Behind the spinning roller of a robot vacuum, a soft lip has to close the gap to the floor, so that crumbs thrown back stay in the suction mouth. Heights count from the floor and depths from the roller's axis, which lies 19 mm up; the roller's radius is 19.8. The mouth is a 156 mm long opening in an ABS plate that lies from 5 to 7 mm up, and its rear edge, to which the lip is fixed, is 18.5 mm behind the axis. The plate rides on skids at constant height while the robot drives at 0.3 m/s over hard floors, rugs and grit; 200,000 are needed a year.

The lip must bend over grit and spring back, and survive damp and floor cleaner. EPDM sheet does that, and a plain strip can be cut with a steel-rule die, without a mould.

It is 154 mm long, which leaves 1 mm at either end of the mouth. Its height of 7 mm runs from the plate's upper face to the floor. The upper 2 mm is glued to the edge of the opening and the lower 5 mm is free to flex.

At 1 mm thick its front face lies 17.5 mm behind the axis. At its top edge the roller's surface is √(19.8² − 12²) = 15.8 mm back, so 1.7 mm remains and the roller doesn't tear at it. The lip just touches the floor without preload, which keeps drag low. Wear will therefore open a small gap in time, and the strip is cheap to replace.

The part in CadQuery (millimetres):

```python
"""Scraper. x runs along the roller and y up from the floor; z runs forward from the glued rear face, which lies 18.5 behind the roller's axis."""

import cadquery as cq

HOOD_FOOT = 7

scraper = (
    cq.Workplane("XY")
    .box(154, HOOD_FOOT, 1, centered=(True, False, False))
    .edges("|Z")
    .fillet(0.5)
)

result = scraper
```
